Design the tube that joins the two end shields of a servo motor, holds its stator and leads 139 W of heat away. With its front face as datum, the front shield enters an 81 mm bore by 5.5 mm and the rear shield an 84 mm bore by 5.5 mm from the far face, 101.1 mm back; the steel stator, 84.1 mm across and 50.8 mm long, starts at 27.1 mm, is fitted hot from the rear, and has a 3.06 mm keyway at 0° with its floor at 39.4 mm radius, through which 7.91 N m must pass even when the aluminium has outgrown it. Four M4 bolts run from shield to shield at 46.7 mm radius, at 60° and every 90° on, and a 3 mm dowel at 210° stands 10 mm out of each shield; yearly need is 12,000.

Everything outside the bore can run the full length, so I extrude 6063 and saw it; a casting would need draft over 101 mm. Both seats are bored in one chucking, which keeps the shields in line with each other and with the stator. The change from 81 to 84 mm leaves a step at 27.1 mm that stops the stator.

The section is a round of 44.65 mm radius with four lands, 57 mm wide, two of them grooved. The round leaves 2.65 mm of wall over the stator, and the lands give the metal for the bolts. Their ports are extruded at 5.2 mm, so nobody drills 101 mm deep; 1.7 mm remains outside them.

Two reamed holes take 3 mm pins that enter the stator's keyway. At 7.91 N m they share 193 N. Each end also has a 3.1 mm dowel hole, 11 mm deep.

The part in FreeCAD (millimetres):

```python
"""Housing. z = 0 is its front face; sizes that end in _AT are measured from the motor's mounting face, FLANGE_T in front of it."""

import math
import FreeCAD as App
import Part
from FreeCAD import Vector

LEAD = 0.5  # lead-in chamfer
DOWEL_D, DOWEL_L, DOWEL_IN, DOWEL_ANGLE = 3, 16, 6, 210  # one in each shield, on the tie bolts' circle, clocks it to the housing
DOWEL_SEAT = DOWEL_D - 0.02
DOWEL_HOLE = DOWEL_D + 0.1
FRAME = 89.4
HALF = FRAME / 2
FLANGE_T = 9.9
FRONT_SPIGOT_D = 81
TIE_R = 46.7
TIE_ANGLE = 60
JOINT_AT = 111
HOUSING_L = JOINT_AT - FLANGE_T
LAND = 28.5  # half the width of each flat side
LAND_R, RIB_R, CORNER_R = 2.5, 1.2, 5
BAND, RIB, FLUTE_DEPTH = 12, 18, 3.3  # each flute runs from the middle band to a rib
TIE_PORT = 5.2  # as extruded, with room for the profile's tolerance
DOWEL_DEPTH = DOWEL_L - DOWEL_IN + 1
STATOR_PIN_L = 5
STATOR_PINS_AT = (42, 83)
STACK_AT = 37
STATOR_D = 84


def polar(radius, angle):
    return radius * math.cos(math.radians(angle)), radius * math.sin(math.radians(angle))


def lean(height, angle):
    return height * math.tan(math.radians(angle))


def half_section(corners):
    """A face through corners (radius, z), to be revolved."""
    points = [Vector(radius, 0, z) for radius, z in corners]
    return Part.Face(Part.makePolygon(points + points[:1]))


def blind_hole(size, depth):
    """From z = 0 downward, with the drill's point."""
    radius = size / 2
    section = half_section([(0, 0), (radius, 0), (radius, -depth), (0, -depth - lean(radius, 20))])
    return section.revolve(Vector(0, 0, 0), Vector(0, 0, 1), 360)


TIE_PLACES = [polar(TIE_R, TIE_ANGLE + 90 * k) for k in range(4)]
DOWEL_PLACE = polar(TIE_R, DOWEL_ANGLE)


def housing_section():
    """The extruded profile, without its bore, flutes and ports."""
    radius = HALF - 0.05
    # centre of the fillet between a flat side's end and the round corner
    cy = LAND + CORNER_R
    cx = math.sqrt((radius + CORNER_R) ** 2 - cy ** 2)
    angle = math.degrees(math.atan2(cy, cx))
    dx, dy = polar(CORNER_R, (angle + 450) / 2)
    mx, my = cx + dx, cy + dy
    tx, ty = polar(radius, angle)
    land_mid = LAND_R * (1 - math.sqrt(0.5))
    rib_mid = RIB_R * (1 - math.sqrt(0.5))

    edges = []
    for i, j in ((1, 1), (-1, 1), (-1, -1), (1, -1)):
        def at(x, y):
            return Vector(i * x, j * y, 0)

        # from the flat side in x to the flat side in y
        corner = [
            Part.Arc(at(HALF, LAND - LAND_R), at(HALF - land_mid, LAND - land_mid), at(HALF - LAND_R, LAND)).toShape(),
            Part.LineSegment(at(HALF - LAND_R, LAND), at(cx, LAND)).toShape(),
            Part.Arc(at(cx, LAND), at(mx, my), at(tx, ty)).toShape(),
            Part.Arc(at(tx, ty), at(*polar(radius, 45)), at(ty, tx)).toShape(),
            Part.Arc(at(ty, tx), at(my, mx), at(LAND, cx)).toShape(),
            Part.LineSegment(at(LAND, cx), at(LAND, HALF - RIB_R)).toShape(),
            Part.Arc(at(LAND, HALF - RIB_R), at(LAND - rib_mid, HALF - rib_mid), at(LAND - RIB_R, HALF)).toShape(),
        ]
        if i == j:
            edges += corner
            edges.append(Part.LineSegment(at(LAND - RIB_R, HALF), at(RIB_R - LAND, HALF)).toShape())
        else:
            edges += corner[::-1]
            edges.append(Part.LineSegment(at(HALF, LAND - LAND_R), at(HALF, LAND_R - LAND)).toShape())
    return Part.Face(Part.Wire(edges))


def flute(i, j):
    points = [
        Vector(i * BAND, j * HALF, 0),
        Vector(i * (RIB - 0.5), j * (HALF - FLUTE_DEPTH), 0),
        Vector(i * RIB, j * HALF, 0),
    ]
    prism = Part.Face(Part.makePolygon(points + points[:1])).extrude(Vector(0, 0, HOUSING_L))
    root = min(prism.Edges, key=lambda e: abs(e.CenterOfMass.y))
    return prism.makeFillet(0.6, [root])


def housing_bore_outline():
    """The stator is shrunk in from the rear, against the step."""
    front, rear, step = FRONT_SPIGOT_D / 2, STATOR_D / 2, STACK_AT - FLANGE_T
    return [(front + LEAD, 0), (front, 2 * LEAD), (front, step), (rear, step), (rear, HOUSING_L - 2 * LEAD), (rear + LEAD, HOUSING_L)]


housing = housing_section().extrude(Vector(0, 0, HOUSING_L))

cuts = [flute(i, j) for i in (1, -1) for j in (1, -1)]
for x, y in TIE_PLACES:
    cuts.append(Part.makeCylinder(TIE_PORT / 2, HOUSING_L, Vector(x, y, 0)))  # ports for the tie bolts

bore = half_section([(0, 0), *housing_bore_outline(), (0, HOUSING_L)])
cuts.append(bore.revolve(Vector(0, 0, 0), Vector(0, 0, 1), 360))

dowel_hole = blind_hole(DOWEL_HOLE, DOWEL_DEPTH)
cuts.append(dowel_hole.rotated(Vector(0, 0, 0), Vector(1, 0, 0), 180).translated(Vector(*DOWEL_PLACE, 0)))
cuts.append(dowel_hole.translated(Vector(*DOWEL_PLACE, HOUSING_L)))

for along in STATOR_PINS_AT:
    cuts.append(Part.makeCylinder(DOWEL_SEAT / 2, STATOR_PIN_L, Vector(HALF, 0, along - FLANGE_T), Vector(-1, 0, 0)))

for tool in cuts:
    housing = housing.cut(tool)

result = housing
Part.show(result)
```
